The job is to close the rear and left sides of an alkaline cleaner tank, 762 mm square inside, at up to 50 °C and density 1.2. The datum is the upper face of its 3 mm stainless floor, on which your part stands; the floor reaches 389 mm from the tank's middle on every side. At the right rear corner the right wall's end butts against your inner face. At the left front corner your end butts against the front wall's inner face. A stainless angle frame with 25 mm legs will hold the top edge straight from outside. A fixed deck lies 762 mm up; stay about 6 mm clear of it. A drain coupling of 50 mm diameter passes through the rear side at its middle, with its axis 31.7 mm up. Sharp parts knock the walls. Twenty a year.

Knocks and warm alkali suit 316L sheet, which also welds to the floor and frame. I take both sides from one laser-cut blank and fold it once, which saves a full-height corner weld and leaves a smooth corner to wipe. The inside bend radius is 4 mm, more than the sheet's thickness.

Walls 756 mm high keep the gap to the deck. Brim-full, the floor pressure is 8.9 kPa. For a square plate held on all edges under such a load, I estimate the stress as 0.033 × 0.0089 × 762² / (t² / 6). At 3 mm that is about 114 MPa; at 2 mm it would be about 256, past the proof stress of 316L. So 3 mm, with the wall's bow to be measured at the first water test.

The drain hole is 50.4 mm, cut with the blank. It leaves the coupling just enough play to enter and a narrow gap to weld.

The model, in FreeCAD:

```python
"""Steel rear."""

import math
import FreeCAD as App
import Part
from FreeCAD import Vector

BACK = Vector(1, 0, 0)
SHEET = 12.7
DECK_Z = 927
UNDER_DECK = DECK_Z - SHEET
TANK = 762
STEEL = 3
STEEL_BEND = 4
RIM_GAP = 6  # the walls end clear of the deck: room to grow when warm, and a way out for the bath if overfilled
BATH_Z, TANK_H = UNDER_DECK - TANK, TANK - RIM_GAP  # height of the floor's upper face in the bench, and of the walls above it
STEEL_BOSS_D = 50
BOSS_PLAY = 0.4
DRAIN_Z = 184

drain = True

half = TANK / 2
outer = half + STEEL
bend = half - STEEL_BEND  # centre of both bend radii, in x and y


def bend_arc(start, radius, end):
    middle = bend + radius * math.sqrt(0.5)
    return Part.Arc(start, Vector(middle, middle, 0), end).toShape()


outside = Part.makePolygon([Vector(half, -outer, 0), Vector(outer, -outer, 0), Vector(outer, bend, 0)])
end = Part.makePolygon([Vector(bend, outer, 0), Vector(-half, outer, 0),
                        Vector(-half, half, 0), Vector(bend, half, 0)])
inside = Part.makePolygon([Vector(half, bend, 0), Vector(half, -outer, 0)])
plan = Part.Wire(
    outside.Edges
    + [bend_arc(Vector(outer, bend, 0), STEEL_BEND + STEEL, Vector(bend, outer, 0))]
    + end.Edges
    + [bend_arc(Vector(bend, half, 0), STEEL_BEND, Vector(half, bend, 0))]
    + inside.Edges
)
result = Part.Face(plan).extrude(Vector(0, 0, TANK_H))

if drain:
    hole = Part.makeCylinder((STEEL_BOSS_D + BOSS_PLAY) / 2, 3 * STEEL,
                             Vector(half - STEEL, 0, DRAIN_Z - BATH_Z), BACK)
    result = result.cut(hole)

Part.show(result)
```
